Background: nine upright food ducts stand loose in soft seats on the floor of a cold store. Something on the store's wall has to keep them from leaning or touching each other.

Requirements:
- Ducts are 90 mm wide and 72 mm deep, at a 102 mm pitch. Their backs stand 10 mm from the wall.
- Each must lift out and drop back in by hand, without tools.
- The support acts about 370 mm above the ducts' lower ends. A door opening in the wall begins 10 mm above that level, and must stay free.
- Side load is a hand's nudge, some 20 N.
- The wall is a thin metal skin on foam, and must not be pierced.
- Cold, damp, washed with detergent.
- One per machine, 100 a year.

A comb does the job in one piece. It is 1.5 mm 304 sheet, 928 mm long and 50 mm deep, laser-cut and bent once.

Nine slots of 91 mm leave 0.5 mm on each side of a duct. The teeth between them are 11 mm wide, all that the 102 mm pitch allows. The slots are 40.5 mm deep, so the teeth hold more than half of a duct's depth, and their closed ends stop 0.5 mm behind its back. Being open in front, they also let a duct tilt out; in that direction only its seat holds it.

The sheet can't be screwed to a foam wall without piercing it. I therefore turn its rear edge down into a 40 mm flange and bond that to the skin. The flange gives about 340 cm² of glue area against a load of 20 N, and it hangs downward, away from the door opening above.

The part in CadQuery (millimetres):

```python
"""Chute guide. A comb on the store's wall that keeps the chutes upright.

The wall's face lies at x = 25, and the slots open toward -x. The sheet's underside lies on z = 0, some 370 above the chutes' lower ends.
"""

import cadquery as cq

SKIN = 1.5
SILO_COLUMNS = 9
SILO_PITCH = 102
SHELF_W = SILO_COLUMNS * SILO_PITCH + 10
CHUTE_W = 90
CHUTE_GAP = 10

DEPTH = 50
FLANGE = 40
BEND = SKIN  # inside radius

SILO_PLACES = [(k - (SILO_COLUMNS - 1) / 2) * SILO_PITCH for k in range(SILO_COLUMNS)]

# the bent sheet, with its flange down the wall
leg = FLANGE - BEND - SKIN
guide = (
    cq.Workplane("XZ")
    .moveTo(-DEPTH / 2, 0)
    .lineTo(DEPTH / 2 - BEND - SKIN, 0)
    .tangentArcPoint((BEND, -BEND))
    .vLine(-leg)
    .hLine(SKIN)
    .vLine(leg)
    .tangentArcPoint((-BEND - SKIN, BEND + SKIN))
    .lineTo(-DEPTH / 2, SKIN)
    .close()
    .extrude(SHELF_W / 2, both=True)
)

# the chutes' slots
x0, x1 = -DEPTH / 2, 25.5 - CHUTE_GAP
slots = (
    cq.Workplane("XY")
    .pushPoints([((x0 + x1) / 2, y) for y in SILO_PLACES])
    .rect(x1 - x0, CHUTE_W + 1)
    .extrude(SKIN)
)

result = guide.cut(slots)
```
